The drum of a concrete mixer turns on a fixed spindle, and this part holds the spindle's tail in the frame.

Measure from the face where the rear bearing's inner ring (40 mm bore, about 53 mm outside) bears on the part. The spindle's tail is 39.95 mm in diameter and ends 69 mm behind that face. An M20 screw in the tail, tightened to 150 N m, pulls it rearward through a hardened washer, 50 mm outside and 21 mm bore. The washer must press on your part and never on the tail.

The frame offers a steel box tube with 4 mm walls. Its outer faces lie 15 and 65 mm behind the datum, and a 50.25 mm hole passes through both walls. The overhung drum bends the spindle with 550 N m at the datum face. The spindle must come out for service, and its angle must be true. Yearly need: 1,500.

A plain sleeve does it: 50 mm outside, 40 mm bore, 71 mm long, turned from thick S235 tube. It slides through both walls of the box tube and is welded at each, so the bending moment is taken as a couple between two walls rather than by one.

Length matters most. The tail ends at 69 mm, so 71 mm leaves a 2 mm gap under the washer, and the screw clamps bearing ring, sleeve and washer solidly. At 150 N m an M20 screw pulls about 150 / (0.2 × 0.02) = 37.5 kN. On the sleeve's 707 mm² that is 53 MPa.

The 50 mm outside diameter bears on the bearing's inner ring alone and clears the turning outer ring. Welding pulls the bore out of round, so it is left with stock and reamed to 40 mm afterwards, then masked from the paint. Edges have 0.5 mm chamfers to lead the spindle in.

The model, in CadQuery:

```python
"""Spindle socket."""

import cadquery as cq


SOCKET = (50, 40, 71)


def sleeve(d, bore, length):
    return (
        cq.Workplane("XY")
        .circle(d / 2)
        .circle(bore / 2)
        .extrude(length)
        .edges("%CIRCLE")
        .chamfer(0.5)
    )


result = sleeve(*SOCKET)
```
